Drawn balls, 15 mm across, roll down a two-wire track under a bingo cage's drum and queue there. This part keeps them from rolling off sideways, and holds up the track's low end.

Measured from the table under the middle of the axle (x toward the high end, y along the axle, z up):

- Track wires: 2.2 mm steel, centred at y ±6.5, passing x -55, z 19 and rising 9.5 degrees toward +x. A ball's centre rides 5.6 mm above theirs.
- Low support: a 3.5 mm steel rail along y, centred at x -54.5, z 9.75.
- High support: two 3 mm steel legs centred at y ±16.5, near x 64.5, z 52.5.
- Openings between this part and the track stay under 15 mm.
- It stays off the table, and outside the 84 mm radius that moving parts sweep round the axle at z 130.

The load is a few 1.9 g balls. Yearly need: 100,000.

The balls weigh almost nothing, so 2.2 mm mild steel wire is ample, and one bent hairpin can be both fence and bracket.

Its two side wires run at y ±13.9, where they touch the inner faces of the 3 mm legs and can be welded to them. They rise at 9 degrees, nearly parallel to the track. The clear gap to the track is 14 mm at the low end and shrinks uphill, so no ball gets through.

At the low end both wires turn down through 12 mm bends and meet in a V with a 6.5 mm radius at its foot. The V leans 75 degrees and is welded to the outer side of the rail. The track's two wires lie against its sloping arms, which centre them. The foot ends about 5 mm above the table. At the high end the wires run some 7 mm past the legs, which leaves room for the weld.

CAD program (CadQuery, mm):

```python
"""Chute guard."""

from math import acos, cos, radians, sin, tan
import cadquery as cq

base_d, frame_d, bow_d, wire_d = 4, 3.5, 3, 2.2
rail_x = 54.5
bow_y = 16.5
guard_lean, guard_drop, guard_height, guard_length, guard_fall = 75, 19, 24.5, 124, 9
guard_bend, vee_bend = 12, 6.5


def way(angle):
    """The direction in the XZ plane that rises from +x by this angle."""
    return cq.Vector(cos(radians(angle)), 0, sin(radians(angle)))


Y = cq.Vector(0, 1, 0)
bar_z = 1.5 * base_d
rail_z = bar_z + (base_d + frame_d) / 2
guard_foot = cq.Vector(-rail_x, 0, rail_z) + way(guard_lean + 90) * ((frame_d + wire_d) / 2)
vee_tip = guard_foot - way(guard_lean) * guard_drop
vee_top = guard_foot + way(guard_lean) * guard_height + Y * (bow_y - (bow_d + wire_d) / 2)


def bent(start, *corners):
    """A wire's centre line from start, through (corner, bend radius) pairs, to the last point."""
    *corners, end = corners
    points = [start, *(c for c, _ in corners), end]
    here = start
    edges = []
    for before, corner, after, (_, radius) in zip(points, points[1:], points[2:], corners):
        into, out = (corner - before).normalized(), (after - corner).normalized()
        back = radius * tan(acos(into.dot(out)) / 2)
        bend_start, bend_end = corner - into * back, corner + out * back
        edges.append(cq.Edge.makeLine(here, bend_start))
        edges.append(cq.Edge.makeTangentArc(bend_start, into, bend_end))
        here = bend_end
    edges.append(cq.Edge.makeLine(here, end))
    return cq.Wire.assembleEdges(edges)


def hairpin(start, *corners):
    """A centre line that comes back along its mirror image in the XZ plane."""
    flip = lambda p: cq.Vector(p.x, -p.y, p.z)
    back = [(flip(p), radius) for p, radius in reversed(corners) if p.y]
    return bent(start, *corners, *back, flip(start))


guard_end = vee_top + way(guard_fall) * guard_length
path = hairpin(guard_end, (vee_top, guard_bend), (vee_tip, vee_bend))

result = (
    cq.Workplane(cq.Plane(origin=guard_end, xDir=Y, normal=way(guard_fall + 180)))
    .circle(wire_d / 2)
    .sweep(path)
)
```
